At a small robot's elbow, this part takes the drive's turn into the forearm while two lines cross the joint inside it. Sizes in mm; the joint axis is z, with z = 0 on the face of the fixed elbow shell.

- Hub: hexagon 22 across flats, corners turned to 24.2 diameter, z = −5.5 to 12, M3 thread in its end; shell opening 33.4
- Forearm: 20 × 20 slotted profile, middle at z = 22.5, end 31 from the axis, M4 screws
- Travel: ±120° from straight, hard stops 3° beyond
- Fixed finger on the upper arm's side: radii 16.7 to 24, 44° wide, top at z = 9.5
- Two 3 mm lines, a cable and an air tube, come through the finger and go on beside the profile
- A switch near radius 20, 77° round from the finger, must trip at one end of travel
- Drive torque: 4.6 N·m
- Indoor use, 50 a year

A travel of 240° sets the shape. The finger's slot has to span 44 + 240 + 6 = 290°, which leaves only 70° of floor to join the hub's boss to the rim. So the boss also runs up into a 23 mm central post that meets the front plate, and through it the forearm socket.

Round the post is a room from 11.5 to 27 mm radius, 28 mm high. The two lines lie coiled in it and take the turn as a change of the coil's radius. The outside is 60 mm across and open over the coil, so the lines can be laid in before a cover snaps on.

PA12 powder printing makes the undercut room and the ducts in one piece. The hexagon is milled to size afterwards; 4.6 N·m presses its flats with about 6 MPa. A single magnet sits between the slot's ends for homing. The profile is held 27 mm deep by M4 screws on four sides.

CAD program (build123d, mm):

```python
"""Elbow cap. Here z = 0 lies 31 below the face of the fixed elbow shell, so that face is at z = 31; x points along the forearm."""

import math
from build123d import *

ELBOW_SWING = 120
WRIST_SWING = 100
OVERTRAVEL = 3  # from a limit to its hard stop
HUB_BEARING = (30, 37, 4)
HUB_SHOULDER_D = 32.2
HUB_SHOULDER_Z = 21.5
HUB_FACE_Z = HUB_SHOULDER_Z + HUB_BEARING[2]
HEX_AF = 22
HEX_TOP = 43
LEAD_IN = 0.3
PRINT_PLAY, PRINT_LEAD_IN = 0.2, 0.6
SHELL_FACE_Z, JOINT_GAP = 31, 4.5
M3_HOLE_D = 3.4
HEX_MOUTH_Z, HEX_CORNER_R = HUB_FACE_Z + 0.5, 2
HALL_R, DRUM_HALL_ANGLE, MAGNET_D, MAGNET_H, MAGNET_SUNK = 20, 77, 4, 3, 0.8
ARM_FINGER = (24, 0, 22)
FINGER_TOP, FINGER_PLAY = 40.5, 0.4
SOCKET, MOUTH_CHAMFER = 36, 2
CAP_D, CAP_EDGE_R, CAP_BLEND, CAP_MOUTH, CAP_SCREW_X, CAP_HOLE_D, CAP_HOLE_FLAT = 60, 10, 20, 58, 43, 8, 3.6
CAP_FLOOR_X = 31
CAP_WALL, CAP_POST_D, CAP_POST_FILLET, CAP_BOSS_TOP, CAP_WASHER, CAP_WASHER_Z = 3, 23, 2, 44, (12, 3.2, 1), 47
COVER_BEAD, COVER_BEAD_TIP, COVER_BEAD_Z = 0.8, 0.3, 70.2  # the barb by which a cap's cover snaps in, and its ledge
SCREW_RECESS_D, SCREW_RECESS_H, SCREW_HOLE_D = 8, 4.5, 4.5
CAP_Z = SHELL_FACE_Z + JOINT_GAP
CAP_LINK_Z = CAP_Z + SOCKET / 2
PROFILE = 20
LINE_PITCH = 3.1
DUCT_D = 3.6
LANES = [(13.3, 7.4), (13.3, 10.5), (8, 13.3)]  # in one corner of a link, from its middle


def polar(r, angle):
    return r * math.cos(math.radians(angle)), r * math.sin(math.radians(angle))


def round_bar(d, z0, z1, at=(0, 0)):
    return Solid.make_cylinder(d / 2, z1 - z0, Plane((*at, z0)))


def turned(outline):
    """A solid of revolution about z from (radius, z) corners."""
    with BuildPart() as part:
        with BuildSketch(Plane.XZ) as section:
            Polygon(*outline, align=None)
        revolve(section.sketch, Axis.Z)
    return part.part


def bore_lead_in(d, z, size, up=True):
    """The cone that chamfers a bore's mouth at z; up: the mouth faces +z."""
    inward = -size if up else size
    return turned([(0, z), (d / 2 + size, z), (d / 2, z + inward), (0, z + inward)])


def square_lead_in(side, size):
    """The pyramid that chamfers a square pocket whose mouth lies at z = 0 and faces +z."""
    with BuildPart() as part:
        with BuildSketch() as mouth:
            Rectangle(side + 2 * size, side + 2 * size)
        extrude(mouth.sketch, -size, taper=45)
    return part.part


def sector(outline, middle, half_angle):
    """Part of a solid of revolution about z from (radius, z) corners."""
    with BuildPart() as part:
        with BuildSketch(Plane.XZ.rotated((0, 0, middle - half_angle))) as section:
            Polygon(*outline, align=None)
        revolve(section.sketch, Axis.Z, 2 * half_angle)
    return part.part


def lug(r0, r1, middle, half_angle, z0, z1):
    return sector([(r0, z0), (r1, z0), (r1, z1), (r0, z1)], middle, half_angle)


def lanes(x0, x1, z, side, up):
    """The ducts along one corner of a socket whose middle lies at z; side and up are the corner's signs."""
    with BuildPart() as part:
        with BuildSketch(Plane.YZ.offset(x0)) as section:
            with Locations((side * LANES[0][0], z + up * (LANES[0][1] + LANES[1][1]) / 2)):
                SlotCenterToCenter(LINE_PITCH, DUCT_D, rotation=90)
            with Locations((side * LANES[2][0], z + up * LANES[2][1])):
                Circle(DUCT_D / 2)
        extrude(section.sketch, x1 - x0)
    return part.part


def keyhole(d, mouth, blend):
    """Outline of the cap with its socket."""
    with BuildSketch() as outline:
        Circle(d / 2)
        Rectangle(mouth, SOCKET, align=(Align.MIN, Align.CENTER))
        fillet([v for v in outline.vertices() if 0 < v.X < mouth - 1 and abs(v.Y) > 1], blend)
    return outline.sketch


def rim(part, z, mouth):
    """The edges round a keyhole's face at z, without the one at its mouth."""
    return [e for e in part.faces().filter_by(Plane.XY).filter_by_position(Axis.Z, z - 0.01, z + 0.01).edges() if e.center().X < mouth - 0.01]


def round_link(x, z, sides):
    """Frames on a link's middle line whose z points at the given sides: 0 toward +z, 90 toward -y."""
    return [Pos(x, 0, z) * Rot(side, 0, 0) for side in sides]


def socket_cuts(floor, mouth, z, screw_x, sides):
    """The pocket for a profile, its lead-in and its recessed screw holes."""
    side, seat = PROFILE + 2 * PRINT_PLAY, SOCKET / 2 - SCREW_RECESS_H
    cuts = [Solid.make_box(mouth - floor, side, side, Plane((floor, -side / 2, z - side / 2))), Pos(mouth, 0, z) * Rot(0, 90, 0) * square_lead_in(side, LEAD_IN)]
    hole = turned([(0, 0), (SCREW_HOLE_D / 2, 0), (SCREW_HOLE_D / 2, seat), (SCREW_RECESS_D / 2, seat), (SCREW_RECESS_D / 2, SOCKET), (0, SOCKET)])
    return cuts + [place * hole for place in round_link(screw_x, z, sides)]


CAP_SIDES = (0, 90, 180, 270)
ELBOW_MAGNET, WRIST_MAGNET = [polar(HALL_R, DRUM_HALL_ANGLE - 180 + swing) for swing in (ELBOW_SWING, WRIST_SWING)]


def magnet_pocket(at, z0, z1):
    return round_bar(MAGNET_D + 2 * PRINT_PLAY, z0, z1, at)


def hex_socket(mouth, floor):
    """The socket for a hub's hexagon. It is milled after printing, size for size, so that the joint has no play there."""
    with BuildPart() as part:
        with BuildSketch(Plane.XY.offset(mouth)) as section:
            RegularPolygon(HEX_AF / 2, 6, major_radius=False, rotation=30)
            fillet(section.vertices(), HEX_CORNER_R)
        extrude(section.sketch, floor - mouth)
        add(bore_lead_in(HEX_AF, mouth, PRINT_LEAD_IN, up=False))
    return part.part


def round_half_angle(d, blend):
    """Half the angle of a cap's round, up to the blends into its socket."""
    return 180 - math.degrees(math.asin((SOCKET / 2 + blend) / (d / 2 + blend)))


def barb(r, ledge, tip):
    """(radius, z) corners of a cover's barb or its groove: a square ledge above, and a ramp of 45 degrees below."""
    return [(r, ledge), (r - COVER_BEAD, ledge), (r - COVER_BEAD, ledge - tip), (r, ledge - tip - COVER_BEAD)]


def cap_body(d, mouth, blend, inner_r, finger_sizes, middle, swing, magnets):
    """A cap, which turns by +-swing about the angle middle in its shell. Without its cover it is an open bobbin for the cables."""
    finger_r, direction, half_angle = finger_sizes
    r, post, top, face = HUB_SHOULDER_D / 2, CAP_POST_D / 2, CAP_Z + SOCKET, d / 2 - CAP_EDGE_R
    with BuildPart() as cap:
        with BuildSketch(Plane.XY.offset(CAP_Z)):
            add(keyhole(d, mouth, blend))
        extrude(amount=SOCKET)
        fillet(rim(cap, top, mouth), CAP_EDGE_R)
        fillet(rim(cap, CAP_Z, mouth), inner_r)
        chamfer(cap.faces().sort_by(Axis.X)[-1].edges(), MOUTH_CHAMFER)
        # room for the cable coil round the post
        with BuildSketch(Plane.XZ) as room:
            with Locations((post, FINGER_TOP)):
                Rectangle(d / 2 - post - CAP_WALL, top - CAP_WALL - FINGER_TOP, align=Align.MIN)
            fillet(room.vertices().group_by(Axis.X)[-1].sort_by(Axis.Y)[-1], CAP_EDGE_R - CAP_WALL)
            fillet(room.vertices().group_by(Axis.X)[-1].sort_by(Axis.Y)[0], inner_r - CAP_WALL)
            fillet(room.vertices().group_by(Axis.X)[0].sort_by(Axis.Y)[-1], CAP_POST_FILLET)
        revolve(axis=Axis.Z, mode=Mode.SUBTRACT)
        # the cover's place, between the lines where the rounds begin, with the groove for its barb
        seat, groove = CAP_Z + inner_r, barb(face, COVER_BEAD_Z, COVER_BEAD_TIP + PRINT_PLAY)
        add(sector([(d / 2 - CAP_WALL - 2, seat), (d, seat), (d, top + 1), (face, top + 1), *groove, (face, top - CAP_EDGE_R)], 180, round_half_angle(d, blend)), mode=Mode.SUBTRACT)
        # boss, whose socket's floor is clamped on the hub's end by a wide washer that slides in from the side
        add(turned([(0, HEX_MOUTH_Z), (r - LEAD_IN, HEX_MOUTH_Z), (r, HEX_MOUTH_Z + LEAD_IN), (r, CAP_BOSS_TOP), (0, CAP_BOSS_TOP + r)]))
        add([hex_socket(HEX_MOUTH_Z, HEX_TOP), round_bar(M3_HOLE_D, HEX_TOP, top)], mode=Mode.SUBTRACT)
        with BuildSketch(Plane.XY.offset(CAP_WASHER_Z)):
            SlotCenterPoint((-post, 0), (0, 0), CAP_WASHER[0] + 2 * PRINT_PLAY)
        extrude(amount=CAP_WASHER[2] + 2 * PRINT_PLAY, mode=Mode.SUBTRACT)
        # the finger's slot, and the magnets between its ends
        add(lug(r + 0.1, finger_r + FINGER_PLAY, direction - middle, half_angle + swing + OVERTRAVEL, CAP_Z - 1, FINGER_TOP + CAP_WALL), mode=Mode.SUBTRACT)
        add([magnet_pocket(at, CAP_Z, CAP_Z + MAGNET_SUNK + MAGNET_H) for at in magnets], mode=Mode.SUBTRACT)
    return cap.part


def arm_cap(swing, magnet):
    """The cap without the ducts beside its profile."""
    with BuildPart() as cap:
        add(cap_body(CAP_D, CAP_MOUTH, CAP_BLEND, CAP_EDGE_R, ARM_FINGER, 180, swing, [magnet]))
        with BuildSketch(Plane.XY.offset(CAP_WASHER_Z)):
            Circle(CAP_HOLE_D / 2)
            split(bisect_by=Plane.YZ.offset(CAP_HOLE_FLAT), keep=Keep.BOTTOM)
        extrude(amount=SOCKET, mode=Mode.SUBTRACT)
        for cut in socket_cuts(CAP_FLOOR_X, CAP_MOUTH, CAP_LINK_Z, CAP_SCREW_X, CAP_SIDES):
            add(cut, mode=Mode.SUBTRACT)
    return cap.part


with BuildPart() as cap:
    add(arm_cap(ELBOW_SWING, ELBOW_MAGNET))
    add(lanes(CAP_POST_D / 2, CAP_MOUTH, CAP_LINK_Z, -1, 1), mode=Mode.SUBTRACT)

result = cap.part
```
